- 400 a year, for the wheel wells of a small outdoor shuttle.
- The bar crosses behind a plastic wheel arch liner, holds the liner's edge and steadies the body's flank.
- Distances are from the vehicle's centre plane, outward.
- Liner: 3 mm sheet lying flat on the bar, held by M6 x 20 screws with 1.6 mm washers at 580 and 650 mm. The screws come from the wheel's side; nothing can be held behind.
- Support: one 25 mm square stay, centred at 652 mm, is welded to the bar's back and cut to suit it.
- Flank: a 3 mm steel plate is welded on the bar's outer end at 734 mm.
- Inner end: a ribbed plug is pressed into the open tube after coating.
- Load: a 300 N push at the outer end, in any direction.
- Water, grit and salt reach it.

Strength hardly matters here. A 300 N push acting 82 mm from the stay gives 25 N m, or 14 MPa in a 25 x 25 x 3 mm tube. The screws set the depth instead. They pass the washer and liner and reach about 15 mm into the bar. The far wall begins at 22 mm, so their tips stay clear.

Since nobody can reach behind, two 9 mm holes in the face toward the liner take M6 rivet nuts. They go through that wall only.

The bar runs from 560 to 734 mm, 174 mm in all. This puts 20 mm of tube beyond the inner screw and brings the outer end square against the flank plate. It is S355 tube, sawn square, drilled in a jig, welded and then powder coated against the salt. The powder hardly reaches the inside, so the plug has to keep spray out of the inner end.

CAD program (FreeCAD, mm):

```python
"""Liner bar. It lies along x about its middle, which is 647 mm from the vehicle's centre plane; +x points outward, +z toward the liner."""

import FreeCAD as App
import Part
from FreeCAD import Vector

LINER_STAY_SCREWS = (580, 650)                     # x of the screws
WING_PLATE_X = 734
RIVET_NUTS = {6: (9, 5, 13), 8: (11, 6, 16)}       # thread: hole, where the thread begins, length
LEG = 25
NUT_HOLE = RIVET_NUTS[6][0]
SMALL_SQUARE = (LEG, LEG, 3)

x0, x1, screws = 560, WING_PLATE_X, LINER_STAY_SCREWS      # from x, to x, screws
width, height, wall = SMALL_SQUARE
length = x1 - x0

bar = Part.makeBox(length, width, height, Vector(-length / 2, -width / 2, -height / 2))
bar = bar.makeFillet(wall, [e for e in bar.Edges if e.BoundBox.XLength > length / 2])
bore = Part.makeBox(length + 2, width - 2 * wall, height - 2 * wall,
                    Vector(-length / 2 - 1, -width / 2 + wall, -height / 2 + wall))
bar = bar.cut(bore)

# the screw holes pass through the upper wall only
for x in screws:
    bar = bar.cut(Part.makeCylinder(NUT_HOLE / 2, height, Vector(x - (x0 + x1) / 2, 0, 0)))

result = bar
Part.show(result)
```
